This part holds the fixed end of the rod that keeps a palletizing robot's tool level. Any error in its place tilts the tool, so its holes must lie within 0.05 mm.

Put the origin on the rod's pivot. The part is fixed to a flat ear on the robot's turret. Along the line from the pivot the ear has M12 threads, 21 mm deep, at 338 and 378 mm, and a third at 378 mm along and 48 mm to the side. Two 10 mm dowels stand at 358 mm on the line, and at 378 mm along and 70 mm to the same side. The second is a diamond pin, which takes up 0.06 mm along the line between the two.

At the pivot a 17 mm pin passes through. Its head bears in the plane of the ear's face, and a 22 mm spacer bears 18 mm out from it. The rod swings past 20 mm out.

The worst load comes when an end stop bends: 3.3 kN across the part, or 5 kN nearly along it. 300 are needed a year.

Worst is the side load: 3.3 kN × 312 mm = 1.03 kN m where the blade runs into the foot. The pin's head and the spacer fix the thickness at 18 mm, so strength has to come from width. The blade grows from 36 mm at the eye to 47 mm there, which gives about 155 MPa, half the yield of a common ductile iron. Aluminium would be near its limit.

I cast it in sand, parted at half thickness. The foot spreads sideways over the three screws and both dowels, so the moment is taken on a triangle and not on a single row. A flute 24 mm wide and 7 mm deep lightens the outer face, near the middle of the width where bending is low.

Both sides are faced, and the 17 mm eye and the dowel holes are reamed in one set-up; that holds the 0.05 mm. M12 × 35 screws pass 13.5 mm holes and reach 17 mm into the ear.

The model, in CadQuery:

```python
"""Strut. The rod's pivot is the line x = y = 0; the ear's face lies at z = 84, and outward is +Z."""

import cadquery as cq

DRAFT = 1.5  # on cast walls, unless another is given
LEAD = 0.5  # lead-in of bores and shaft ends

M12_CLEAR = 13.5  # clearance hole
ROD_BEARING_BORE = 17  # 3203-2RS
OPEN_EYE_R, OPEN_EYE_LIP = 27, 3
SHORT_SPACER = 5
REAR_ROD_Z = 104
STRUT_Z = 84
STRUT_HALF = (18, 24)
STRUT_FOOT, STRUT_TOE = (338, 378), 70  # along the strut from its eye, and across it toward -Y
STRUT_SCREWS = ((STRUT_FOOT[0], 0), (STRUT_FOOT[1], 0), (STRUT_FOOT[1], 22 - STRUT_TOE))
STRUT_DOWELS, STRUT_DOWEL_D = ((sum(STRUT_FOOT) / 2, 0), (STRUT_FOOT[1], -STRUT_TOE)), 10
STRUT_FOOT_R = 26
TOE_R = 14
STRUT_FAR = REAR_ROD_Z + OPEN_EYE_LIP - SHORT_SPACER


def strut_foot(heel_r):
    """The foot's outline; the strut's eye is the origin and the foot lies toward -X."""
    first, last = STRUT_FOOT
    points = [
        (heel_r - first, heel_r),
        (-last - heel_r, heel_r),
        (-last - TOE_R, -STRUT_TOE - TOE_R),
        (TOE_R - 4 - last, -STRUT_TOE - TOE_R),
        (heel_r - first, 4 - heel_r),
    ]
    return (
        cq.Sketch()
        .polygon(points + points[:1])
        .vertices(">X or >Y")
        .fillet(heel_r - 1)
        .reset()
        .vertices("<Y")
        .fillet(TOE_R - 1)
        .reset()
    )


def strut_blade():
    """The blade's outline, with the eye's boss blended into it."""
    near, far = STRUT_HALF
    length = STRUT_FOOT[0]
    return (
        cq.Sketch()
        .polygon([(0, near), (-length, far), (-length, -far), (0, -near), (0, near)])
        .circle(OPEN_EYE_R - 1)
        .clean()
        .vertices(cq.selectors.BoxSelector((1 - length, -50, -1), (-1, 50, 1)))
        .fillet(20)
        .reset()
    )


def strut_body():
    """Its eye at the origin, its foot toward -X."""
    parting = (STRUT_Z + STRUT_FAR) / 2
    plane = cq.Workplane("XY", origin=(0, 0, parting))
    blade = plane.placeSketch(strut_blade()).extrude(STRUT_FAR - parting, taper=DRAFT)
    foot = plane.placeSketch(strut_foot(STRUT_FOOT_R)).extrude(STRUT_FAR - parting, taper=DRAFT)
    body = blade.union(foot).mirror("XY", (0, 0, parting), union=True)

    flute = (
        cq.Workplane(cq.Plane((-STRUT_FOOT[0] / 2 - 5, 0, STRUT_FAR), (1, 0, 0), (0, 0, -1)))
        .slot2D(STRUT_FOOT[0] - 110, 24)
        .extrude(7, taper=5)
        .faces("<Z")
        .edges()
        .fillet(3)
    )
    return body.cut(flute)


far_face = cq.Workplane("XY", origin=(0, 0, STRUT_FAR))

strut = (
    strut_body()
    .copyWorkplane(far_face)
    .hole(ROD_BEARING_BORE)
    .faces("<Z")
    .edges(cq.selectors.RadiusNthSelector(0))
    .chamfer(LEAD)
)
for places, d in ((STRUT_SCREWS, M12_CLEAR), (STRUT_DOWELS, STRUT_DOWEL_D)):
    strut = (
        strut.copyWorkplane(far_face)
        .pushPoints([(-along, across) for along, across in places])
        .hole(d)
    )

result = strut
```
